The claw of a small robot arm hangs from two upright side pieces, of which this is the left; the two carry about 50 g, load included, and 50 a year are needed for classroom use. From the wrist pivot, x forward and z up, an M2.5 screw at the origin turns in the forearm outside and must be held here, while three horizontal 3 mm plates with 3.3 mm slots, open to the rear, take the piece: an upper one from z = 5.4, slotted to x = 5.15 and again from 7.3 to 9.9; a middle one with its top at −4.8, slotted to 5.15; and a lower one from −14.2, slotted to 3.15. Screws draw the upper and middle plates together, the lower plate slides in from the front last and needs support from below, and a servo case stands at x = 9.9.

The piece is both hanger and spacer. The two upper plates are drawn together, so it has a block between them from z = −4.8 to 5.4; the screws clamp on those 10.2 mm. The block ends at x = 9.6, 0.3 mm behind the servo.

Above it, a neck to x = 5 and a 2.2 mm peg pass into the upper plate's two slots, so the plate can't slide forward or back. The peg stops 1 mm below that plate's top.

Below, the spine narrows to x = 3 and fits the lower plate's shorter slot. A foot reaches 2 mm further forward under that plate, 0.15 mm clear, and carries it.

The outline holds every feature, so this is one flat 3 mm PLA print. Lying on the bed, its layers run along neck, spine and foot, the places that bend. The pivot screw forms its thread in a drilled 2.1 mm hole.

The model, in build123d:

```python
"""Left wrist, drawn lying flat from the wrist pivot: x forward, y up (the brief's z), z inward from the outer face, where the pivot screw enters."""

from build123d import *

T = 3  # this piece and the three plates
FIT = 0.15  # each side of a tab
PLAY = 0.2  # between two plates that turn on each other
EDGE = 0.3  # chamfer on the mouths of holes and slots
PILOT_D = 2.1  # an M2.5 screw forms its thread in it
EAR_T = 2.5
BOSS_TOP = 7.7
CLAW_COLLAR_Z = 5.4
CLAW_SERVO_Z = CLAW_COLLAR_Z - EAR_T
LOCK_Z = CLAW_SERVO_Z - BOSS_TOP - T
JAW_Z = LOCK_Z - PLAY - T
LOWER_Z = JAW_Z - PLAY - T
WRIST_REAR, WRIST_SPINE, WRIST_NECK, WRIST_FOOT, WRIST_FRONT, WRIST_PEG = -3.2, 3, 5, 5, 9.6, 2.2


def outline(*corners):
    """A polygon through (x, y) or (x, y, corner radius)."""
    with BuildSketch(mode=Mode.PRIVATE) as shape:
        with BuildLine():
            Polyline(*[c[:2] for c in corners], close=True)
        make_face()
        for x, y, radius in (c for c in corners if len(c) == 3):
            fillet(shape.vertices().sort_by_distance((x, y, 0))[0], radius)
    return shape.sketch


def holes(d, *places):
    with Locations(*places):
        Circle(d / 2, mode=Mode.SUBTRACT)


def plate(profile, thickness=T, entries=(0,)):
    """A flat print with chamfered holes and slots. Pilot holes are chamfered only on the faces that screws enter, at the heights in entries."""
    with BuildPart(mode=Mode.PRIVATE) as piece:
        extrude(profile, amount=thickness, dir=(0, 0, 1))
        mouths = [edge for face in piece.faces().filter_by(Plane.XY) for wire in face.inner_wires() for edge in wire.edges()]
        is_pilot = lambda edge: edge.is_closed and round(2 * edge.radius, 1) == PILOT_D
        chamfer([edge for edge in mouths if not is_pilot(edge) or round(edge.center().Z) in entries], EDGE)
    return piece.part


def wrist_corners():
    """From the heel round the foot, past the three plates, to the neck at the upper plate's underside."""
    under, shoulder, peg = LOWER_Z - FIT, LOCK_Z + T, CLAW_COLLAR_Z + T - 1
    return [(WRIST_REAR, under - T, 2), (WRIST_FOOT, under - T, 1), (WRIST_FOOT, under, 0.5), (WRIST_SPINE, under), (WRIST_SPINE, LOCK_Z),
            (WRIST_FOOT, LOCK_Z, 0.5), (WRIST_FOOT, shoulder), (WRIST_FRONT, shoulder), (WRIST_FRONT, peg, 0.5), (WRIST_FRONT - WRIST_PEG, peg, 0.5),
            (WRIST_FRONT - WRIST_PEG, CLAW_COLLAR_Z), (WRIST_NECK, CLAW_COLLAR_Z)]


top = CLAW_COLLAR_Z + T + 0.6
with BuildSketch() as profile:
    add(outline(*wrist_corners(), (WRIST_NECK, top, 1), (-1, top, 3.5), (-1, 3.6, 2), (WRIST_REAR, 2, 3)))
    holes(PILOT_D, (0, 0))
with BuildPart() as wrist:
    add(plate(profile.sketch))

result = wrist.part
```
